- The ring that carries a motor's magnets, closes their magnetic path and passes their torque to the shaft.
- Datum: rear end, z = 0; length 52 mm, as the magnets.
- Magnets: 22, each 9.8 wide, flat foot at radius 36.5, about 1 T at the air gap. At each end a spacer 0.46 thick, bore 69.15, outside 76.6, lies between them.
- Shaft: 35.98 diameter, with a round-ended key 3 wide, from z 20.5 to 36.5, reaching radius 19.2, its edges chamfered 0.2.
- Clamping faces: z 20, a shim of 45 outside diameter; z 32, a sleeve of 48.5. Force 5.7 kN.
- Inside: encoder parts of 64.5 diameter up to z 20, which must be screened; a fixed hub of 64.5 from z 47. A 2 mm dowel enters 1.5 mm at z 20, radius 27, in line with the key.
- Torque 20 N·m; 95 °C; 600 a year.

The ring has to conduct flux, yet be hollow at both ends. I turn it from S235 hollow bar, mill the flats and broach the keyway.

- The 22 flats lie at radius 36.45, leaving 0.05 mm for glue. Flat feet keep the magnets from rocking.
- The bore is 66.5 mm, 1 mm clear of the parts inside. The wall under a flat is 3.2 mm: half a magnet's flux, 4.9 mm × 1 T, gives about 1.5 T there, below saturation, so the steel also screens the encoder.
- A web 12 mm thick in the middle joins the shaft. If the key took all 20 N·m, its flank would press at about 111 MPa (1,111 N on 10 mm²), within S235's yield.
- Both ends have a 0.5 mm deep seat of 69 mm diameter for the spacers.
- Each web face has a blind dowel socket, so the yoke fits either way up and the dowel can't work out.

The part in CadQuery (millimetres):

```python
"""Rotor yoke. A flat for each magnet. It fits either way up; keyway and dowel sockets lie under the middle of a north pole."""

import math
import cadquery as cq

LEAD_IN = 0.5
DOWEL_SOCKET = (2.2, 2.3, 140)  # in each face of the yoke's web: diameter, depth, point angle
STATOR_BORE = 80
SHEET_T, SHEETS = 0.5, 104  # the sheets of the stator round the magnets; the solid yoke is as long as their stack
STACK_L = SHEET_T * SHEETS
POLES, AIR_GAP = 22, 0.5
MAGNET_T = 3
MAGNET_GLUE = 0.05
MAGNET_R = STATOR_BORE / 2 - AIR_GAP - MAGNET_T
YOKE_FLAT_R = MAGNET_R - MAGNET_GLUE
COMB_D = 76.6
COMB_SEAT_D = 69
COMB_SEAT_L = 0.5
YOKE_BORE, WEB_T, WEB_BORE = 66.5, 12, 36  # the rim screens the encoder; the web lies in its middle
SKIRT_L = (STACK_L - WEB_T) / 2
KEY_W = 3
KEY_R = WEB_BORE / 2 - 1.8
YOKE_KEYWAY_R = KEY_R + KEY_W + 0.2
CARRIER_DOWEL_R = 27  # clocks the carrier on the yoke


def turned(points):
    """A turned piece from the (radius, z) points of its half section."""
    return cq.Workplane("XZ").polyline(points).close().revolve(360, (0, 0), (0, 1))


def blind_hole(size, depth, point):
    """What a drilled blind hole takes away, from z = 0 downward."""
    tip = size / 2 / math.tan(math.radians(point / 2))
    return turned([(0, 0), (size / 2, 0), (size / 2, -depth), (0, -depth - tip)])


YOKE_BORE_SECTION = [
    (0, 0),
    (YOKE_BORE / 2 + LEAD_IN, 0),
    (YOKE_BORE / 2, LEAD_IN),
    (YOKE_BORE / 2, SKIRT_L),
    (WEB_BORE / 2 + LEAD_IN, SKIRT_L),
    (WEB_BORE / 2, SKIRT_L + LEAD_IN),
    (WEB_BORE / 2, SKIRT_L + WEB_T - LEAD_IN),
    (WEB_BORE / 2 + LEAD_IN, SKIRT_L + WEB_T),
    (YOKE_BORE / 2, SKIRT_L + WEB_T),
    (YOKE_BORE / 2, STACK_L - LEAD_IN),
    (YOKE_BORE / 2 + LEAD_IN, STACK_L),
    (0, STACK_L),
]

# the middle of a flat lies on +X
corner_r = YOKE_FLAT_R / math.cos(math.pi / POLES)
corner_angles = [(2 * k + 1) * math.pi / POLES for k in range(POLES)]
yoke = (
    cq.Workplane("XY")
    .polyline([(corner_r * math.cos(a), corner_r * math.sin(a)) for a in corner_angles])
    .close()
    .extrude(STACK_L)
    .cut(turned(YOKE_BORE_SECTION))
)

comb_seat = cq.Workplane("XY").circle(COMB_D / 2).circle(COMB_SEAT_D / 2).extrude(COMB_SEAT_L)
yoke = yoke.cut(comb_seat).cut(comb_seat.translate((0, 0, STACK_L - COMB_SEAT_L)))

keyway = cq.Workplane("XY").box(YOKE_KEYWAY_R, KEY_W, STACK_L, centered=(False, True, False))
yoke = yoke.cut(keyway)

# blind, so that the carrier's dowel is shut in
socket = blind_hole(*DOWEL_SOCKET)
yoke = yoke.cut(socket.mirror("XY").translate((CARRIER_DOWEL_R, 0, SKIRT_L)))
yoke = yoke.cut(socket.translate((CARRIER_DOWEL_R, 0, SKIRT_L + WEB_T)))

result = yoke
```
